This plate closes the rear of a work head's motor housing and steadies the spindle's tail. Stations are mm behind the housing's rear face; minus is inside.

- Housing: 230 bore, twelve M6 on 250 from 15 degrees, 4 mm dowel.
- Ball bearing: 115 outside, 13 wide, from -19 to -6. Its outer ring must float 0.5 either way, behind a bolted retainer, 140 outside.
- Lip seal: 120 outside, -3 to 9.
- Cylinder barrel: seats at 15, 230 bore, twelve M6 on 250 from 7.5 degrees, 4 mm dowel.
- Encoder bracket: on a face at 9, two M4 54 apart, on a line 86.8 from the axis (each hole 90.9 from it). The encoder needs a clear 216 diameter behind that face.
- Encoder socket: M8x1, in the rim.

The winding ends at -24, 167 inside. The barrel pulls rearward with 33.6 kN. Both joints keep out coolant, IP66. 300 a year.

Bearing, seal and encoder all refer to the spindle's axis, so one stiff plate carries them. It is C45, turned, drilled and nickel plated against coolant; the pilot and the bearing's seat are ground in one holding.

The front pilot is 229.97 mm for a close fit in the housing. The rear one is 229.84 mm, since the barrel needs less accuracy. Each has a groove for a 3 mm O-ring.

A 140 mm boss reaches forward to hold the bearing and stops short of the winding. Its seat is 14 mm long for a 13 mm ring, which gives the float. The boss's face takes the retainer on six M4 screws.

The 15 mm rim has twelve counterbored holes to the housing and, between them, twelve M6 threads for the barrel. Each screw takes 33.6 / 12 = 2.8 kN. A 218 mm recess makes room for the encoder, and a small pocket in its floor lets the lead bend towards the socket.

The model, in build123d:

```python
"""Partition plate. z is the station behind the housing's rear face; y points down, so 90 degrees is the underside and 270 the top."""

import math
from collections import namedtuple
from dataclasses import dataclass
from build123d import *

Thread = namedtuple("Thread", "name d pitch core clear")
M4 = Thread("M4", 4, 0.7, 3.3, 4.5)
M6 = Thread("M6", 6, 1, 5, 6.6)
M8F = Thread("M8x1", 8, 1, 7, 9)
m6_sink = (11, 6.5)
carbide_point = 140
run_out = 2  # pitches drilled below a blind thread
slip = 0.03
cover_play = 0.16
gland_w = 4
gland_depth = 2.5
dowel_d, dowel_l, dowel_slip_d = 4, 12, 4.3  # the dowels only clock; the pilots centre
FRONT, REAR = -1, 1
Groove = namedtuple("Groove", "mouth floor z w")  # from one diameter to another, from z rearward


@dataclass(frozen=True)
class Holes:
    """Like holes. Each place lies at a mouth, with its z out of the metal; with a thread, depth is the thread's."""
    places: list
    d: float
    depth: float
    thread: Thread = None
    sink: tuple = None
    through: bool = False
    reamed: bool = False
    point: float = carbide_point

    @property
    def drilled(self):
        return self.depth + (0 if self.through else run_out * self.thread.pitch if self.thread else 0.6 * self.reamed)

    @property
    def tip(self):
        return self.d / 2 * math.tan(math.radians(90 - self.point / 2))


def tapped(places, thread, depth, **more):
    return Holes(places, thread.core, depth, thread, **more)


def clearance(places, thread, depth, sink=None):
    return Holes(places, thread.clear, depth, sink=sink, through=True)


def spaced(count, first=0):
    return [first + k * 360 / count for k in range(count)]


def polar(d, angle, z=0):
    return Vector(d / 2 * math.cos(math.radians(angle)), d / 2 * math.sin(math.radians(angle)), z)


def facing(point, way):
    return Location(Plane(origin=point, z_dir=way))


def circle(d, angles, z, side):
    """Places on a pitch circle, in a face that looks to the FRONT or the REAR."""
    return [facing(polar(d, a, z), (0, 0, side)) for a in angles]


def radial(d, angles, z):
    return [facing(polar(d, a, z), polar(2, a)) for a in angles]


def o_ring_groove(d, z, inside=False):
    return Groove(d, d + (2 if inside else -2) * gland_depth, z, gland_w)


def steps(*lands):
    """A stepped outline from lands (diameter, from z, to z, chamfer in front, chamfer behind), front to rear."""
    return [point for d, z0, z1, c0, c1 in lands for point in ((d, z0, c0), (d, z1, c1))]


def chamfered(outside, inside):
    """The corners (diameter, z) of a turned piece's half section, with its chamfers cut."""
    ring, corners = outside + inside[::-1], []
    for before, (d, z, c), after in zip([ring[-1], *ring], ring, [*ring[1:], ring[0]]):
        for other in (before, after) if c else ():
            part = c / math.hypot((other[0] - d) / 2, other[1] - z)
            corners.append((d + (other[0] - d) * part, z + (other[1] - z) * part))
        if not c and (d, z) not in corners:
            corners.append((d, z))
    return corners


def half_section(outside, inside):
    with BuildSketch(Plane.XZ) as section:
        Polygon(*[(d / 2, z) for d, z in chamfered(outside, inside)][::-1], align=None)
    return section.sketch


def ring_section(outer, inner, z0, z1, c=0):
    return half_section(steps((outer, z0, z1, c, c)), steps((inner, z0, z1, c * bool(inner), c * bool(inner))))


def recess(*grooves):
    for g in grooves:
        revolve(ring_section(max(g.mouth, g.floor), min(g.mouth, g.floor), g.z, g.z + g.w), Axis.Z, mode=Mode.SUBTRACT)


def drill(*patterns):
    for holes in patterns:
        lands = [holes.sink] if holes.sink else []
        lands += [(holes.thread.d, holes.depth)] if holes.thread else []
        lands += [(holes.d, holes.drilled)] if not (holes.thread and holes.through) else []
        tops = [0, *(depth for _, depth in lands)]
        wall = steps(*[(d, -depth, -top, 0, 0) for (d, depth), top in zip(lands, tops)][::-1])
        tool = Solid.revolve(half_section(wall, steps((0, -holes.drilled - (0 if holes.through else holes.tip), 0, 0, 0))).face(), 360, Axis.Z)
        with Locations(*holes.places):
            add(tool, mode=Mode.SUBTRACT)


housing_l = 166
cover_d, cover_pcd, cover_angles = 268, 250, spaced(12, 15)
plate_t = 15
rear_od = 115
rear_w = 13
rear_split = (98, 107)
rear_seal = (100, 120)
seal_w = 12
scale_d = 150
head_gap = 0.8
head_angle = 140
y_rotor, rotor_web_t, spacer_l = 124, 12, 11
y_rear_bearing = y_rotor + rotor_web_t + spacer_l
y_partition = 175
pilot_d = 230
clock_angle, plate_clock_angle = 270, 262.5  # a dowel near the top clocks each cover
boss_d, plate_pilot_l, bearing_float = 140, 9, 0.5  # the outer ring may float either way
retainer_pcd = 127
retainer_angles = spaced(6)
barrel_angles, socket_angle = spaced(12, 7.5), 180
z_boss, z_partition = y_rear_bearing - bearing_float - housing_l, y_partition - housing_l
z_bearing_lip = z_boss + rear_w + 2 * bearing_float
plate_outside = steps((boss_d, z_boss, -plate_pilot_l, 0.5, 0), (pilot_d - slip, -plate_pilot_l, 0, 1, 0),
                      (cover_d, 0, plate_t, 0.5, 0.7), (pilot_d - cover_play, plate_t, plate_t + plate_pilot_l, 0, 1))
plate_inside = steps((rear_od, z_boss, z_bearing_lip, 0.6, 0), (rear_split[1] + 2, z_bearing_lip, z_partition - seal_w, 0.3, 0.3),
                     (rear_seal[1], z_partition - seal_w, z_partition, 0, 0.8), (pilot_d - 12, z_partition, plate_t + plate_pilot_l, 0, 0.8))
plate_glands = [o_ring_groove(pilot_d, -2.5 - gland_w), o_ring_groove(pilot_d, plate_t + 2.5)]
bracket_w = 22
bracket_pitch = 54
bracket_at = Rot(0, 0, head_angle) * Pos(scale_d / 2 + head_gap + bracket_w / 2)
bracket_spots = [(0, s * bracket_pitch / 2) for s in (-1, 1)]
plate_holes = clearance(circle(cover_pcd, cover_angles, plate_t, REAR), M6, plate_t, m6_sink)
plate_barrel_taps = tapped(circle(cover_pcd, barrel_angles, plate_t, REAR), M6, plate_t, through=True)
plate_retainer_taps = tapped(circle(retainer_pcd, retainer_angles, z_boss, FRONT), M4, 10)
plate_bracket_taps = tapped([bracket_at * Pos(x, y, z_partition) for x, y in bracket_spots], M4, 9)
plate_front_dowel = Holes(circle(cover_pcd, [plate_clock_angle], 0, FRONT), dowel_slip_d, 7)
plate_rear_dowel = Holes(circle(cover_pcd, [clock_angle], plate_t, REAR), dowel_d, dowel_l / 2, reamed=True)
signal_port = tapped(radial(cover_d, [socket_angle], plate_t / 2), M8F, 8, sink=(13, 0.5))  # the encoder's socket, beside the read head
signal_way = Holes(signal_port.places, M8F.core, 29, through=True)
lead_pocket = Holes(circle(196, [socket_angle], z_partition, REAR), 20, 6, point=180)  # room for the lead's bend

with BuildPart() as plate:
    revolve(half_section(plate_outside, plate_inside), Axis.Z)
    recess(*plate_glands)
    drill(plate_holes, plate_barrel_taps, plate_retainer_taps, plate_bracket_taps, plate_front_dowel, plate_rear_dowel)
    drill(signal_port, signal_way, lead_pocket)

result = plate.part
```
